A removable cabinet panel is held shut by a quarter-turn key lock, and this is the piece that the lock turns. Take the lock's spindle as datum. The spindle ends in a 6 mm square, 2.8 mm long, with an M4 thread in its end for a pan-head screw 8 mm across. In the locked position the cam points up and catches behind a folded sheet edge. That edge is 1.5 mm thick, starts 40 mm above the spindle, and lies level with the shoulder of the square. Turned by 90°, the cam must let the panel tip out. Someone tugging at the locked panel puts about 50 N on the cam, at right angles to its face. It works indoors, in dry air, and is handled when the panel is off. 30 a year.

A flat lever does this job, so the cam is laser-cut from 3 mm S235. The thickness follows from the square: at 2.8 mm long it ends 0.2 mm inside the plate, so the M4 screw clamps the cam and not the spindle's end.

The hole is 6.2 mm square. The cam reaches 50 mm above the spindle, 8.5 mm past the far side of the sheet edge, so it still catches if the panel sits a little low. Below the spindle it runs on by 10 mm.

With 18 mm of width, the section through the hole keeps 11.8 mm. A 50 N tug at 40 mm bends it to 2,000 ÷ (11.8 × 3²/6) = 113 MPa, about half of yield. The corners are rounded to 6 mm and the piece is tumbled for the hands that touch it, then zinc-plated.

The model, in build123d:

```python
"""Lock cam. Turns up behind the lower edge of the fascia."""

from build123d import *

Z = Vector(0, 0, 1)
FASCIA_Z0 = 848
CAM_W = 18
CAM_T = 3
CAM_OVER = 10
CAM_SQUARE = 6
LOCK_Z = 808
ADD = Mode.ADD
CUT = Mode.SUBTRACT


def outline(points, plane=Plane.XY, r=0):
    with BuildSketch(plane) as sketch:
        Polygon(*points, align=None)
        if r:
            fillet(sketch.vertices(), r)
    return sketch.sketch


def block(xs, ys, zs, mode=ADD, r=0):
    """A box; each size is (from, to), or a width about 0. r rounds the upright edges."""
    (x0, x1), (y0, y1), (z0, z1) = (sorted(s) if isinstance(s, tuple) else (-s / 2, s / 2) for s in (xs, ys, zs))
    extrude(outline([(x0, y0), (x1, y0), (x1, y1), (x0, y1)], Plane.XY.offset(z0), r), z1 - z0, dir=Z, mode=mode)


with BuildPart() as part:
    block(CAM_W, (-CAM_OVER, FASCIA_Z0 - LOCK_Z + CAM_OVER), (0, CAM_T), r=6)
    block(CAM_SQUARE + 0.2, CAM_SQUARE + 0.2, (0, CAM_T), CUT)

result = part.part
```
